A stepper motor sticks out behind the beam of a gantry, and a sheet cover goes over it. We lack the part that fixes this cover to the beam; 120 a year.

Take the motor's axis on the beam's flat back face as the origin, x to the right as seen from the front of the machine, and y up. The motor is 57 mm square. The beam offers M4 threads at x -16 and 22, y ±34.5.

The cover is 120 mm wide inside, from x -74 to 46, and its lid closes just above y 124. It weighs under 1 kg. Its M3 screws enter from both sides, 12 mm behind the beam, at y -25 and 104. It comes off for service, so the threads must last.

Two motor cables, 6 and 5 mm thick, pass forward at (-43, 66.5) and must not chafe. Cooling air comes from below.

The load is under a kilogram, so this is a sheet job: DC01, 1.5 mm, laser cut, with two folds. The result is a shallow tray, 119 mm wide and 169 mm high. Its back lies flat on the beam and its two 20 mm flanges point rearward inside the cover. Top and bottom stay open: the cover's lid closes the top, and air enters below.

A tray exactly as wide as the inside of the cover, 120 mm, would leave no play for the bends, or for the powder on the four meeting faces, about 0.3 mm in all. The tray is therefore 119 mm wide, from x -73.5 to 45.5, which gives 0.5 mm of play on each side.

A 60 mm square opening lets the tray pass over the motor with 1.5 mm all round. Four 4.5 mm holes match the beam.

A thread cut in 1.5 mm sheet would give M3 only three turns, too few for a cover that comes off often. The flanges have 4.2 mm holes for clinch nuts instead, plugged during powder coating.

The cable window is 22 x 17 mm with 4 mm corners, so a soft edge trim can follow it and still leave room for both cables.

The model, in CadQuery:

```python
"""X motor case.

Here x = 0 is the middle of the beam's length, so the motor's axis is at x = -284.
y points up and z forward; the beam's back face is at z = 0.
"""

import cadquery as cq

CLEARANCE = {3: 3.4, 4: 4.5, 5: 5.5, 6: 6.6, 8: 9}
CLINCH = {3: (4.2, 6.3, 1.5), 4: (5.4, 7.9, 2), 5: (6.4, 8.7, 2)}  # self-clinching nut: hole, body, height
COVER = 1.5
MOTOR = 57
IDLER_END = 29
BEAM = 624
BEAM_H = 102
COLUMN_W = 30
COLUMN_X = (BEAM + COLUMN_W) / 2
X_CENTRES = 567
X_DRIVE = (BEAM / 2 - IDLER_END - X_CENTRES, 0)
CASE_X = (-357.5, -238.5)  # 0.5 of play to the cover on each side, for bends and powder
CASE_Y = (-45, 124)
CASE_LIP = 20
CASE_SCREWS = [(x, y) for x in (-300, -262) for y in (-34.5, 34.5)]
CASE_COVER_SCREWS = [(y, -12) for y in (CASE_Y[0] + 20, CASE_Y[1] - 20)]
CASE_WINDOW, CASE_WINDOW_AT = (22, 17), (-COLUMN_X, BEAM_H / 2 + 15.5)  # for the motor's cables


def block(x, top, radius):
    """A block as long as the case, with its two upper long edges rounded."""
    return (
        cq.Workplane("XY", origin=(x[0], CASE_Y[0], -CASE_LIP))
        .box(x[1] - x[0], CASE_Y[1] - CASE_Y[0], top + CASE_LIP, centered=False)
        .edges("|Y and >Z")
        .fillet(radius)
    )


def window(at, size, radius):
    return cq.Workplane("XY").center(*at).rect(*size).extrude(-COVER).edges("|Z").fillet(radius)


# a folded sheet, with inside radii of one thickness
part = block(CASE_X, 0, 2 * COVER).cut(block((CASE_X[0] + COVER, CASE_X[1] - COVER), -COVER, COVER))

part = part.cut(window(X_DRIVE, (MOTOR + 3, MOTOR + 3), 2))
part = part.cut(window(CASE_WINDOW_AT, CASE_WINDOW, 4))

screws = cq.Workplane("XY").pushPoints(CASE_SCREWS).circle(CLEARANCE[4] / 2).extrude(-COVER)
cover_screws = (
    cq.Workplane("YZ", origin=(CASE_X[0], 0, 0))
    .pushPoints(CASE_COVER_SCREWS)
    .circle(CLINCH[3][0] / 2)
    .extrude(CASE_X[1] - CASE_X[0])
)

result = part.cut(screws).cut(cover_screws)
```
